- Carries line current from a brass busbar pad to one tail of the primary winding, inside a cast resin current transformer.
- Datum: centre of the pad's contact face. "Outward" is along the busbar, towards the near end of the block.
- Pad: 62 mm round and 40 mm deep. It offers an upright flat 16 mm to one side, 53 mm long, from 10 to 40 mm below the face.
- Tail: 28 loose copper strips, 10 × 0.5 mm, stacked outward. The stack fills 21 to 31 mm sideways and 39.5 to 53.5 mm outward, and is bare from 10 to 40 mm below the face.
- Current: 150 A continuous; 20 kA for 1 s, starting at 55 °C and ending below 250 °C.
- Resin supports it all round. To keep 8 mm of cover, stay within 65 mm outward and 40 mm sideways.
- Live at 12 kV, so sharp edges raise the field.
- Two per transformer, 12,000 a year.

Every one of the 28 strips has to receive current. A plate laid on the face of the stack would touch only the outer strip, so the riser hooks round the stack and is brazed to both edges of each strip. The joint covers 2 × 14 × 28 = 780 mm².

It is copper bar, 30 × 5 mm, standing on edge. With its rounded edges the section is 149 mm², so the fault gives 20,000 / 149 = 134 A/mm². With no heat lost, copper ends at 289.5 × e^((134/226)²) − 234.5 = about 180 °C. A 4 mm bar would reach about 270 °C, over the limit.

The straight leg lies against the pad's flat for about 47 mm, where it is brazed. One 180° bend then forms the hook. Its inside radius is 5 mm, equal to the thickness, which leaves exactly the 10 mm that the strips need. The return leg runs 2 mm past the stack.

All long edges have a 1 mm radius to ease the field in the resin.

The model, in CadQuery:

```python
"""Riser. Its hook gathers all strips of a tail, and is brazed to both edges of each.

The origin is the middle of the straight leg's section, 18.5 mm sideways (+X) and 25 mm below
the centre of the pad's contact face. Outward is -Y, and up is +Z.
"""

import cadquery as cq

CORE_OD = 116
CUSHION, WINDING, SCREEN = 3, 3, 1
TAPED = CUSHION + WINDING + SCREEN
COIL_R = CORE_OD / 2 + TAPED
PRIMARY_STRIP = (10, 0.5)
PRIMARY_STRANDS = 28
SLEEVE = 0.5
SLACK = 2
BARE_W, BARE_H = PRIMARY_STRIP[0], PRIMARY_STRANDS * PRIMARY_STRIP[1]
TURN_H = BARE_H + 2 * SLEEVE + SLACK
WRAP = 1.5
MAIN_GAP = 10
LEG_L = 128
EYE_R = (COIL_R + MAIN_GAP + WRAP - TURN_H / 2) / 2
LOOP_R = EYE_R + TURN_H / 2
TAIL_Y = LEG_L / 2 + LOOP_R
PAD_PITCH = 120
RISER_W = 30
RISER_T = 5
RISER_EDGE = 1
RISER_PAST = 20
HOOK_R, HOOK_L = (BARE_W + RISER_T) / 2, BARE_H + 2
HOOK_Y = TAIL_Y + (BARE_H - PAD_PITCH) / 2

path = (
    cq.Workplane("XY")
    .moveTo(0, RISER_PAST)
    .lineTo(0, -HOOK_Y)
    .threePointArc((HOOK_R, -HOOK_Y - HOOK_R), (2 * HOOK_R, -HOOK_Y))
    .lineTo(2 * HOOK_R, -HOOK_Y + HOOK_L)
)

section = cq.Sketch().rect(RISER_T, RISER_W).vertices().fillet(RISER_EDGE)

result = (
    cq.Workplane("XZ", origin=(0, RISER_PAST, 0))
    .placeSketch(section)
    .sweep(path)
)
```
